- Holds a small servo motor in a robot's forearm and lets its toothed belt be tightened.
- Datum: the motor's axis at nominal belt length, on the forearm's machined floor; u points away from the driven pulley, v across.
- Motor: 40 mm square, rounded off to 51.5 mm across its corners, behind the floor. Its 30 mm pilot stands 2.5 mm forward; four holes for M3 on a 46 mm circle at 45°, through a 5 mm flange.
- Floor: window at u −21.5 to 25, v ±21, with corners of 6 mm radius; M3 threads at (−14, ±28) and (20, ±28).
- Room: v ±35.5, u up to 38; the motor's pulley turns 7.6 mm above the floor.
- The motor must shift at least 1 mm each way along u.
- Belt: pitch radius 11.5 mm, motor peak 0.95 N m.
- Dry, covered space; 1,500 pieces a year.

The pulley turns close above the floor, so the plate must be thin. At 3 mm it leaves 4.6 mm to the pulley. Steel S235 lets so thin a plate carry threads: M3 gets six turns in it, and the motor's screws come from behind, where they can't foul the belt.

Peak torque adds 0.95 / 0.0115 = 83 N of belt pull to the preload. That is little for a plate clamped by four screws close round the motor.

The plate is 50 × 68 mm and spans the window on both sides. A 30.2 mm hole centres the motor's pilot. The four floor screws pass slots 3.4 mm wide with 3 mm of travel, which allows 1.5 mm each way. Toward the driven pulley the motor meets the window's corners a little sooner, after about 1.4 mm; 1 mm is needed. The slots run along the belt and keep the motor square to it.

Laser cutting makes the outline, hole and slots in one go. Drilling, tapping and zinc plating follow.

The model, in FreeCAD:

```python
"""Motor plate 5."""

import math
import FreeCAD as App
import Part
from FreeCAD import Vector

CLEAR = {3: 3.4}


def polar(r, angle, at=(0, 0)):
    return at[0] + r * math.cos(math.radians(angle)), at[1] + r * math.sin(math.radians(angle))


def ring(d, count, start=0, at=(0, 0)):
    return [polar(d / 2, start + 360 * k / count, at) for k in range(count)]


def over_under(*points):
    """The points and their mirror images in v."""
    return [(u, s * v) for u, v in points for s in (1, -1)]


def disc(d, height, u=0, v=0):
    return Part.makeCylinder(d / 2, height, Vector(u, v, 0))


def rect(u0, u1, v0, v1, r, height):
    box = Part.makeBox(u1 - u0, v1 - v0, height, Vector(u0, v0, 0))
    corners = [e for e in box.Edges if e.BoundBox.ZLength > height / 2]
    return box.makeFillet(r, corners)


def slot(u, v, du, height, screw=3):
    r = CLEAR[screw] / 2
    u0, u1 = u - du / 2, u + du / 2
    outline = Part.Wire([
        Part.LineSegment(Vector(u0, v - r, 0), Vector(u1, v - r, 0)).toShape(),
        Part.Arc(Vector(u1, v - r, 0), Vector(u1 + r, v, 0), Vector(u1, v + r, 0)).toShape(),
        Part.LineSegment(Vector(u1, v + r, 0), Vector(u0, v + r, 0)).toShape(),
        Part.Arc(Vector(u0, v + r, 0), Vector(u0 - r, v, 0), Vector(u0, v - r, 0)).toShape(),
    ])
    return Part.Face(outline).extrude(Vector(0, 0, height))


PILOT, PCD, SCREW = 30, 46, 3
MOTOR_PLATE, SLOT = 3, 3
MOTOR_5_SLOTS = over_under((-14, 28), (20, 28))  # from the motor's axis

blank = rect(-22, 28, -34, 34, 5, MOTOR_PLATE)
openings = [disc(PILOT + 0.2, MOTOR_PLATE)]
openings += [slot(u, v, SLOT, MOTOR_PLATE) for u, v in MOTOR_5_SLOTS]

# motor screws
drilled = [disc(SCREW, MOTOR_PLATE, u, v) for u, v in ring(PCD, 4, 45)]

result = blank.cut(openings + drilled)
Part.show(result)
```
